- A 25 mm shaft joins the two halves of a rover. A worm wheel is keyed to it between two ball bearings. This part keeps the wheel at its place along the shaft; one sits on each side.
- Measured from the wheel's middle: the hub's end faces are at 22 mm, and the facing bearing faces at 33 mm.
- Hub: 40 mm across. Bearing: 25 x 47 x 12, with an inner ring 32 mm across at its face. The seal begins just outside that and must not be touched.
- No key lies under this part.
- A lock nut clamps rings, hub and both of these parts together; allow 5 kN.
- It turns with the shaft, in grease.
- Needed: two a year.

The gap between hub and bearing is 33 - 22 = 11 mm, and this sets the length. What remains is the wall.

The outside is 31 mm. That keeps the part on the bearing's 32 mm inner ring and off the seal, which stands still while the spacer turns. The bore is 25.2 mm, so it slides along the shaft without needing a fit, since the clamped faces hold it.

With 0.4 mm chamfers on every edge, each end face runs from 26 to 30.2 mm, about 185 mm². The nut's 5 kN presses it with 27 MPa, a small part of what 6061 bears, so steel isn't needed.

I turn it from tube. The two end faces must be parallel to each other, or the nut would bend the shaft; the loose bore doesn't guide them. It runs in grease, so it stays uncoated.

The model, in OpenSCAD:

```openscad
// Pivot spacer.

$fn = 96;

PIVOT_D = 25;
CHEEK_T = 15;
CHEEK_SIDES = [32, 128];
WORM_SIDE = 80;
WORM_HUB = [40, 44];

PIVOT_SPACER_L = WORM_SIDE - WORM_HUB[1] / 2 - CHEEK_SIDES[0] - CHEEK_T;

// A turned sleeve, all four of its edges chamfered by size.
module sleeve(bore, outside, length, size = 0.4) {
    wall = (outside - bore) / 2;
    rotate_extrude()
        translate([bore / 2, 0])
            hull() {
                translate([size, 0]) square([wall - 2 * size, length]);
                translate([0, size]) square([wall, length - 2 * size]);
            }
}

sleeve(PIVOT_D + 0.2, 31, PIVOT_SPACER_L);
```
